- Middle body of a model-aircraft servo, 50,000 a year. It holds what follows and passes a 12.5 x 32 mm cut-out.
- Datum: upper joint face z 0; y from mid-length, lead end negative; axes on the centreline.
- Motor, from below: 10 mm can, 8 mm over flats, y 7.75, top z −2.1; 4 mm nose to z −1.6; 2.2 mm pinion to z −0.5.
- Pins: 1.1 mm at y 2.25, gear seat z −1.45; 1.0 mm at y 8.5, seat z 0.85.
- Wheel radii and undersides: 4.82, z −1.35 and 5.12, z 2.15 at y 2.25; 5.02, z 0.05 at y 8.5, this one dished from below, 0.9 mm deep out to radius 3.78.
- Output, y −4.4: 5 x 2 mm bearing, underside z −3.8, 34 N sideways; 9 mm potentiometer, top z −4.6, with a flat 4 mm from its axis toward the motor.
- Output lug, 22° wide, radius 2.3 to 5.1, z 3.35 to 5.25: stop it 90° either side of the lead end, at 0.39 N m.
- Flat 3.8 mm lead leaves at z −13.05.
- Four 1.4 mm screws pass at x ±4.4, y ±13.4.
- Gear cover, on z 0: 10 x 28 mm inside, relieved at the sides for the wheels, less a 1.7 mm radius round each screw; socket for a key at y 14, 5.7 x 0.7 mm and 0.9 mm deep.
- Bottom cover, on z −17.3: a 0.8 mm high lip stands inside the walls, except beside the motor, and a 3.9 mm wide tongue shuts the lead's slot from below.
- Control board, soldered to the potentiometer's legs: 9.4 mm wide from y −11.2 to 3.4, top z −11.6. Keep it from lifting.

Parts arrive from both sides, so I put a deck across a tube that is open at both ends. Glass-filled nylon, injection moulded, gives stiff 1 mm walls, thinned at the foot to 0.7 mm beside the motor's can and 0.6 mm outside the screw holes, and holds the lower end of every axis in one piece. Apart from a 0.1 mm dimple at the gate, everything draws along z, the tall walls with 0.5° of draft, except the collar round the lead, which needs a slide.

The middle pin is pressed 3 mm deep. The far pin stands almost over the motor's shaft, so a hood above the pinion holds it, only 0.9 mm deep; its top needs steadying elsewhere.

The bearing is pressed onto a ledge that takes a push on the output. Small crush ribs grip the potentiometer.

Two posts on a curved wall stop the lug. At a radius of about 3.8 mm, 0.39 N m is 103 N, so their roots have 0.9 mm rounds and each post runs on as a buttress.

The long screw holes are cored from both ends, which keeps the core pins short.

The model, in CadQuery:

```python
"""Middle case. Here z counts from the floor that the servo stands on: the upper joint face, z 0 in the brief, is at SEAM_Z = 19.3. x and y are the brief's."""

import math
import cadquery as cq

LENGTH = 30
WIDTH = 12
CORNER_R, EDGE_R, DRAFT = 1.0, 0.35, 0.5
WALL = 1.0
FOOT_Z = 2.0
SEAM_Z = 19.3
COLLAR_W, COLLAR_H, COLLAR_OUT, COLLAR_Z = 5.0, 2.1, 0.6, 5.4
FOOT_GROOVE = 0.15
GATE_Y, GATE_Z, GATE_D, GATE_RECESS = 10.7, 18.6, 1.1, 0.1
SCREW_X, SCREW_Y = 4.4, 13.4
SCREW_HOLE_D = 1.55
SCREW_BOSS_R = 1.7
LIP_T, LIP_H, LIP_PLAY, LIP_FROM = 0.8, 0.8, 0.05, 8.6
KEY_W, KEY_T, KEY_Y = 5.6, 0.6, 14
INSIDE_R = 0.25
LEAD_IN = 0.3
LEAD_IN_ANGLE = 25
MOTOR_PINION_TIP, FIRST_WHEEL_TIP = 1.08, 4.82
SECOND_WHEEL_TIP = 5.02
THIRD_WHEEL_TIP = 5.12
OUTPUT_Y = -4.4
MIDDLE_Y = OUTPUT_Y + 6.65  # at the last stage's centre distance from the output
FAR_Y = MIDDLE_Y + 6.25
MOTOR_Y = MIDDLE_Y + 5.5
TRAVEL = 90  # to each side
END_FLOAT, WHEEL_GAP, OUTPUT_GAP = 0.2, 0.4, 0.3  # along each pin in all, from wheel to wheel, under the output wheel
GEAR_ROOM, TIP_ROOM = 0.25, 0.18  # from a wheel's face and from its tips to the case
PIN_GRIP = 0.01
PIN_BOSS_R = 1.4
PIN_CHAMFER = 0.1
MIDDLE_PIN_D = 1.1
MIDDLE_PIN_Z = 14.8
FAR_PIN_D = 1.0
FAR_PIN_Z = 19.25
PINION_Z = 17.8
FIRST_Z, FIRST_FACE = 17.95, 1.0
SECOND_Z, SECOND_FACE, SECOND_DISH = FIRST_Z + FIRST_FACE + WHEEL_GAP, 1.7, 0.9
THIRD_Z, THIRD_FACE = SECOND_Z + SECOND_FACE + WHEEL_GAP, 2.8
OUTPUT_Z = THIRD_Z + THIRD_FACE + OUTPUT_GAP
LUG_HALF_ANGLE = 11
LUG_H = 1.9
LUG_FROM_R = 2.3
STOP_FROM_R, STOP_WALL_R, STOP_WALL_T, STOP_HOLLOW_ANGLE = 2.7, 4.85, 1.2, 65
STOP_ROOT_R, STOP_BUTTRESS_L = 0.9, 3.6  # the round at the roots of lug and posts, and how far the posts run past the output's axis
DECK_Z, CORED_Z, SEAT_Z, HOOD_Z, HOOD_R = 17.2, 16.9, 12.2, 18.95, 2.5
LOWER_BEARING = (2, 5, 2)
LOWER_BEARING_Z = 15.5
BEARING_GRIP = 0.03
LOWER_SHOULDER_D = 4.0
MOTOR_D = 10
MOTOR_FLATS = 8
MOTOR_NOSE_D = 4
POT_D, POT_H, POT_FLAT = 9, 6.8, 4.0
SEAT_PLAY = 0.03
RIB_R, RIB_GRIP, RIB_PITCH = 0.15, 0.05, 2.8  # crush ribs in the potentiometer's seat
SEAT_END_Y, SEAT_CORE_D, SEAT_CORE_Y, SEAT_CORE_PITCH = 10.2, 2.4, 1.6, 5.8
CORE_D = 1.25
LEAD_Z = 6.25
LEAD_SLOT_W = 3.9
BOARD_Z = 6.9
BOARD_T = 0.8
BOARD_REST_X = 4.0
BOARD_REST_YS = (-9.9, -0.9)
BOARD_PLAY = 0.2
PAD_T = 0.2
WELL_Z, POT_Z = FIRST_Z - GEAR_ROOM, BOARD_Z + BOARD_T + PAD_T
MIDDLE_SEAT_Z, FAR_SEAT_Z = FIRST_Z - END_FLOAT / 2, SECOND_Z + SECOND_DISH - END_FLOAT / 2  # the case's bosses under the gears
SPINDLE_SHOULDER_Z = LOWER_BEARING_Z + LOWER_BEARING[2]
SLOPE = math.tan(math.radians(DRAFT))
SCREW_PLACES = [(sx * SCREW_X, sy * SCREW_Y) for sy in (-1, 1) for sx in (-1, 1)]
FOOT_WALL = WALL + (SEAM_Z - FOOT_Z) * SLOPE  # from the case's widest outline to its room, at the foot
BACK = -90


def level(z, y=0):
    return cq.Workplane("XY", origin=(0, y, z))


def polar(r, degrees):
    return (r * math.cos(math.radians(degrees)), r * math.sin(math.radians(degrees)))


def lip_outline(z, narrower=0):
    """A lip that runs just inside the case's wall, and round the screw boss in each corner."""
    inset, r = LIP_PLAY + narrower, INSIDE_R - narrower
    x, y, boss_r = WIDTH / 2 - WALL - inset, LENGTH / 2 - WALL - inset, SCREW_BOSS_R + inset
    boss_x, boss_y = SCREW_X - boss_r, SCREW_Y - boss_r
    thickness = LIP_T - 2 * narrower
    inner_x, inner_y, inner_r = x - thickness, y - thickness, boss_r + thickness
    reach, middle = math.sqrt(inner_r**2 - (SCREW_X - inner_x) ** 2), inner_r * math.sqrt(0.5)
    return (
        level(z)
        .moveTo(x, 0)
        .lineTo(x, r - boss_y)
        .tangentArcPoint((-r, -r))
        .lineTo(SCREW_X, -boss_y)
        .tangentArcPoint((-boss_r, -boss_r))
        .lineTo(boss_x, r - y)
        .tangentArcPoint((-r, -r))
        .lineTo(r - boss_x, -y)
        .tangentArcPoint((-r, r))
        .lineTo(-boss_x, -SCREW_Y)
        .tangentArcPoint((-boss_r, boss_r))
        .lineTo(r - x, -boss_y)
        .tangentArcPoint((-r, r))
        .lineTo(-x, 0)
        .lineTo(-inner_x, 0)
        .lineTo(-inner_x, reach - SCREW_Y)
        .threePointArc((middle - SCREW_X, middle - SCREW_Y), (reach - SCREW_X, -inner_y))
        .lineTo(SCREW_X - reach, -inner_y)
        .threePointArc((SCREW_X - middle, middle - SCREW_Y), (inner_x, reach - SCREW_Y))
        .lineTo(inner_x, 0)
        .close()
    )


def lip():
    """It stands on the seam, and narrows at the top as a lead-in."""
    shoulder = SEAM_Z + LIP_H - LEAD_IN
    narrower = LEAD_IN * math.tan(math.radians(LEAD_IN_ANGLE))
    lead_in = cq.Solid.makeLoft([lip_outline(shoulder).val(), lip_outline(SEAM_Z + LIP_H, narrower).val()], True)
    return (
        lip_outline(SEAM_Z)
        .extrude(LIP_H - LEAD_IN)
        .union(lead_in)
        .cut(level(SEAM_Z, -LIP_FROM).box(WIDTH, LENGTH, LIP_H, centered=(True, False, False)))
    )


def key():
    """The key at the far end, where the second wheel leaves no room for a lip."""
    foot = level(SEAM_Z, KEY_Y).rect(KEY_W, KEY_T).extrude(LIP_H - LEAD_IN)
    return foot.union(level(SEAM_Z + LIP_H - LEAD_IN, KEY_Y).rect(KEY_W, KEY_T).extrude(LEAD_IN, taper=LEAD_IN_ANGLE))


def drafted_room(wall, bottom, top):
    """The inside of the case, with a screw boss in each corner. It narrows upward by the draft."""
    boss_r = SCREW_BOSS_R + (top - bottom) * SLOPE
    bosses = (
        level(top)
        .rarray(WIDTH, LENGTH, 2, 2)
        .rect(WIDTH - 2 * SCREW_X, LENGTH - 2 * SCREW_Y)
        .offset2D(boss_r)
        .extrude(bottom - top, taper=DRAFT)
    )
    return (
        level(bottom)
        .rect(WIDTH - 2 * wall, LENGTH - 2 * wall)
        .extrude(top - bottom, taper=DRAFT)
        .cut(bosses)
        .edges()
        .filter(lambda edge: edge.BoundingBox().zlen > WALL)
        .filter(lambda edge: abs(edge.Center().x) > SCREW_X + INSIDE_R / 2 or abs(edge.Center().y) > SCREW_Y + INSIDE_R / 2)
        .fillet(INSIDE_R)
    )


def flatted(z, d, flat, play=0):
    """A circle with one flat toward the motor, at the distance flat from its centre."""
    r, y = d / 2 + play, flat + play
    x = math.sqrt(r**2 - y**2)
    return level(z, OUTPUT_Y).moveTo(-x, y).threePointArc((0, -r), (x, y)).close()


def motor_outline(z, play=0):
    """One flat faces the middle pin, whose seat runs down beside it."""
    r, y = MOTOR_D / 2 + play, MOTOR_FLATS / 2 + play
    x = math.sqrt(r**2 - y**2)
    return (
        level(z, MOTOR_Y)
        .moveTo(x, -y)
        .threePointArc((r, 0), (x, y))
        .lineTo(-x, y)
        .threePointArc((-r, 0), (-x, -y))
        .close()
    )


def unit_seats():
    """The block under the deck that holds potentiometer, lower bearing, middle pin and motor."""
    depth, cored = DECK_Z - SEAT_Z, CORED_Z - SEAT_Z
    seats = (
        level(DECK_Z, OUTPUT_Y)
        .rect(WIDTH, SEAT_END_Y - OUTPUT_Y, centered=(True, False))
        .extrude(-depth, taper=DRAFT)
        .union(level(DECK_Z, OUTPUT_Y).circle(POT_D / 2 + WALL).extrude(-depth, taper=DRAFT))
        .intersect(level(SEAT_Z).box(WIDTH - WALL, LENGTH, depth, centered=(True, True, False)))
        .cut(flatted(SEAT_Z, POT_D, POT_FLAT, SEAT_PLAY + cored * SLOPE).extrude(cored, taper=DRAFT))
    )
    # crush ribs grip the potentiometer, and through it the board
    out = RIB_R - RIB_GRIP
    places = [place for side in (-1, 1) for place in ((side * RIB_PITCH / 2, POT_FLAT + out), polar(POT_D / 2 + out, BACK + side * 45))]
    seats = seats.union(level(SEAT_Z, OUTPUT_Y).pushPoints(places).circle(RIB_R).extrude(depth))
    # boss of the lower bearing; the potentiometer stops on it
    boss = level(POT_Z + POT_H, OUTPUT_Y)
    boss_h = DECK_Z - POT_Z - POT_H
    seats = seats.union(boss.circle(LOWER_BEARING[1] / 2 + WALL).extrude(boss_h)).union(
        level(POT_Z + POT_H, OUTPUT_Y)
        .rect(2 * RIB_PITCH - WALL, POT_FLAT + WALL / 2, centered=(True, False))
        .extrude(boss_h)
    )
    # cored against sink marks
    return seats.cut(
        level(SEAT_Z, SEAT_CORE_Y)
        .pushPoints([(-SEAT_CORE_PITCH / 2, 0), (SEAT_CORE_PITCH / 2, 0)])
        .circle(SEAT_CORE_D / 2)
        .extrude(cored, taper=DRAFT)
    )


def wheel_room(tip, y, floor):
    """What a wheel sweeps, and its way in from above."""
    r, height = tip + TIP_ROOM, OUTPUT_Z - floor
    return cq.Solid.makeCone(r, r + height * SLOPE, height, cq.Vector(0, y, floor))


def motor_window():
    """Where the first wheel passes over the motor, the floor of its well is open."""
    return (
        motor_outline(DECK_Z)
        .extrude(WELL_Z - DECK_Z)
        .intersect(level(DECK_Z, MIDDLE_Y).circle(FIRST_WHEEL_TIP + TIP_ROOM).extrude(WELL_Z - DECK_Z))
    )


def end_stops():
    """A curved wall with a post at each end, which the lug meets. Each post is rounded at its root, and runs on beside the third wheel as a buttress."""
    top, wall_top, swing = OUTPUT_Z - STOP_ROOT_R, OUTPUT_Z - LUG_H - STOP_ROOT_R, TRAVEL + LUG_HALF_ANGLE
    way = (  # what the lug sweeps
        level(wall_top, OUTPUT_Y)
        .moveTo(*polar(WIDTH / 2, BACK - swing))
        .threePointArc(polar(WIDTH / 2, BACK), polar(WIDTH / 2, BACK + swing))
        .lineTo(*polar(LUG_FROM_R, BACK + swing))
        .threePointArc(polar(LUG_FROM_R, BACK), polar(LUG_FROM_R, BACK - swing))
        .close()
        .extrude(LUG_H)
        .faces("<Z")
        .edges("%LINE")
        .fillet(STOP_ROOT_R)
    )
    hollow_r = STOP_WALL_R - STOP_WALL_T
    hollow = (  # hollow behind the posts
        level(wall_top, OUTPUT_Y)
        .moveTo(0, 0)
        .lineTo(*polar(hollow_r, BACK - STOP_HOLLOW_ANGLE))
        .threePointArc(polar(hollow_r, BACK), polar(hollow_r, BACK + STOP_HOLLOW_ANGLE))
        .close()
        .extrude(SEAM_Z - wall_top, taper=DRAFT)
    )
    passage = (  # the lower bearing passes here
        level(top, OUTPUT_Y)
        .circle(STOP_FROM_R + (top - SEAM_Z) * SLOPE)
        .extrude(SEAM_Z - top, taper=DRAFT)
    )
    return (
        level(SEAM_Z, OUTPUT_Y)
        .moveTo(-STOP_WALL_R, 0)
        .threePointArc((0, -STOP_WALL_R), (STOP_WALL_R, 0))
        .lineTo(STOP_WALL_R, STOP_BUTTRESS_L)
        .lineTo(-STOP_WALL_R, STOP_BUTTRESS_L)
        .close()
        .extrude(top - SEAM_Z, taper=DRAFT)
        .cut(way)
        .cut(hollow)
        .cut(passage)
        .cut(wheel_room(THIRD_WHEEL_TIP, MIDDLE_Y, SEAM_Z))
    )


seat_r, hood_floor = (LOWER_BEARING[1] - BEARING_GRIP) / 2, SECOND_Z - GEAR_ROOM
case = (
    level(SEAM_Z)
    .rect(WIDTH - 2 * CORNER_R, LENGTH - 2 * CORNER_R)
    .offset2D(CORNER_R)
    .extrude(FOOT_Z - SEAM_Z, taper=DRAFT)
    .faces("<Z")
    .edges()
    .chamfer(FOOT_GROOVE)
)
# dimple round the gate
case = case.cut(
    cq.Solid.makeCone(
        GATE_D / 2 - 2 * GATE_RECESS,
        GATE_D / 2,
        GATE_RECESS,
        cq.Vector(WIDTH / 2 - GATE_RECESS, GATE_Y, GATE_Z),
        cq.Vector(1, 0, 0),
    )
)
# collar round the lead
case = case.union(
    cq.Workplane("XZ", origin=(0, WALL - LENGTH / 2, COLLAR_Z + COLLAR_H / 2))
    .rect(COLLAR_W - 2 * EDGE_R, COLLAR_H - 2 * EDGE_R)
    .offset2D(EDGE_R)
    .extrude(WALL + COLLAR_OUT)
)
case = case.cut(drafted_room(FOOT_WALL, FOOT_Z, DECK_Z))
# slot for the lead
case = case.cut(
    level(FOOT_Z, -LENGTH / 2)
    .rect(LEAD_SLOT_W + 0.1, 3 * WALL)
    .extrude(LEAD_Z + CORE_D / 2 - FOOT_Z, taper=DRAFT)
)
case = case.union(unit_seats())
# the motor's pocket, which also relieves the side walls
case = case.cut(motor_outline(FOOT_Z, SEAT_PLAY + (DECK_Z - FOOT_Z) * SLOPE).extrude(DECK_Z - FOOT_Z, taper=DRAFT))
for y, top in zip(BOARD_REST_YS, (DECK_Z, SEAT_Z)):  # ribs that keep the board from lifting
    case = case.union(
        level(top, y)
        .pushPoints([(-BOARD_REST_X - WALL / 2, 0), (BOARD_REST_X + WALL / 2, 0)])
        .rect(WALL, WALL)
        .extrude(BOARD_Z + BOARD_T + BOARD_PLAY - top, taper=DRAFT)
    )
case = case.union(end_stops())
case = case.cut(wheel_room(SECOND_WHEEL_TIP, FAR_Y, hood_floor))
# hood over the motor pinion, which carries the far pin
case = case.union(level(hood_floor, FAR_Y).circle(HOOD_R).extrude(FAR_SEAT_Z - GEAR_ROOM - hood_floor))
case = case.union(level(hood_floor, FAR_Y).circle(PIN_BOSS_R).extrude(FAR_SEAT_Z - hood_floor))
case = case.cut(wheel_room(FIRST_WHEEL_TIP, MIDDLE_Y, WELL_Z))
case = case.cut(motor_window())
case = case.union(level(WELL_Z, MIDDLE_Y).circle(PIN_BOSS_R).extrude(MIDDLE_SEAT_Z - WELL_Z))
# the lip and the key that locate the gear cover
case = case.union(lip()).union(key())
case = (
    case.cut(level(DECK_Z, MOTOR_Y).circle(MOTOR_NOSE_D / 2 + SEAT_PLAY).extrude(PINION_Z - DECK_Z))
    .cut(level(DECK_Z, MOTOR_Y).circle(MOTOR_PINION_TIP + TIP_ROOM).extrude(HOOD_Z - DECK_Z))
    .cut(cq.Solid.makeCone(MOTOR_NOSE_D / 2 + LEAD_IN / 2, MOTOR_NOSE_D / 2 + SEAT_PLAY, LEAD_IN / 2, cq.Vector(0, MOTOR_Y, DECK_Z)))
)
# the lower bearing is pressed in from above, onto a ledge that takes a push on the output shaft
case = (
    case.cut(level(LOWER_BEARING_Z, OUTPUT_Y).circle(seat_r).extrude(LOWER_BEARING[2]))
    .cut(level(POT_Z + POT_H, OUTPUT_Y).circle(LOWER_SHOULDER_D / 2).extrude(LOWER_BEARING_Z - POT_Z - POT_H))
    .cut(cq.Solid.makeCone(seat_r, STOP_FROM_R, SEAM_Z - SPINDLE_SHOULDER_Z, cq.Vector(0, OUTPUT_Y, SPINDLE_SHOULDER_Z)))
)
for y, d, floor, mouth in ((MIDDLE_Y, MIDDLE_PIN_D, MIDDLE_PIN_Z, MIDDLE_SEAT_Z), (FAR_Y, FAR_PIN_D, FAR_PIN_Z, FAR_SEAT_Z)):
    # the pins are pressed in, to a stop on the tool
    case = case.copyWorkplane(level(mouth)).pushPoints([(0, y)]).cskHole(d - PIN_GRIP, d + PIN_CHAMFER, 82, mouth - floor)
half = (SEAM_Z - FOOT_Z) / 2
for z, depth in ((FOOT_Z, half), (SEAM_Z, -half)):  # screw holes, cored from both ends
    case = case.cut(level(z).pushPoints(SCREW_PLACES).circle(SCREW_HOLE_D / 2 + half * SLOPE).extrude(depth, taper=DRAFT))

result = case
```
